A swinging link pulls a trolley along from below, and something must stop it after 2 degrees of forward swing. The stop mounts on the front of an upright 4 mm steel flange. Take the link's middle plane and the flange's front face as datum.

Two M4 studs stand out of the flange 19 and 2 mm to the left, 8 mm below its top edge. The link is 15 mm wide. At the end of its swing, its front edge reaches the plane of the flange's face 70 mm below the studs, leaning forward by about 20 degrees, and presses forward with up to 220 N. At 2.5 degrees a nut under the link's rear arm stops it too. A clamp occupies the flange from 8 mm to the right onward. The part is in plain view, near mop height, and is removed when the link is serviced. Twenty a year.

The stop is a flat finger hanging from the two studs, so laser cutting from plate gives it its whole shape. The link pushes its tip away from the flange, which bends it most at the stud row: 220 x 70 = 15.4 N m. The head is 31 mm wide there, less two 4.5 mm holes. At 6 mm thick its section modulus is 22 x 36/6 = 132 mm³, and the stress 117 MPa. Aluminium 7075-T6 carries that about four times over. Bare, it would pit under mop water and cleaning agents, so it is anodised after cutting.

Below the head the moment falls, so the finger narrows to 6 mm at the tip. At 40 mm above the tip it is 16 mm wide and sees about 92 MPa.

The tip lies left of the middle and overlaps the link by only 2.5 mm. That is its weak spot: the corner may bed in and let the link swing slightly further. The hard alloy spares the finger, but the link is of softer 6061-T6, so both should be looked at in service.

The finger also bends. Taken as an even bar 20 mm wide, with a second moment of 360 mm⁴, it gives at the tip by 220 x 70³/(3 x 71 700 x 360), or about 1 mm. The link's edge moves about 0.65 mm there per degree, so it would swing 1.5 degrees further. The nut under its arm ends this after half a degree, with about 70 N on the finger. So the link is slowed from 2 degrees and held firmly only at 2.5, and the nut must not be left off.

The model, in CadQuery:

```python
"""Stop finger, seen from the front. x = 0 is the link's middle plane and z = 0 the flange's front face; y is the height above the floor, with the flange's top edge at 262."""

import cadquery as cq

FINGER = [(-26, 262), (-26, 246), (-17, 246), (-11, 184), (-5, 184), (1, 224), (5, 246), (5, 262)]
FINGER_T, FINGER_STUD_XS, FINGER_STUD_Z = 6, (-19, -2), 254
CLEAR = {3: 3.4, 4: 4.5, 5: 5.5, 6: 6.6}

finger = (
    cq.Workplane("XY")
    .polyline(FINGER)
    .close()
    .extrude(FINGER_T)
    .edges("|Z and (not <Y)")
    .fillet(2)
    .faces(">Z")
    .workplane(origin=(0, 0, 0))
    .pushPoints([(x, FINGER_STUD_Z) for x in FINGER_STUD_XS])
    .hole(CLEAR[4])
)

result = finger
```
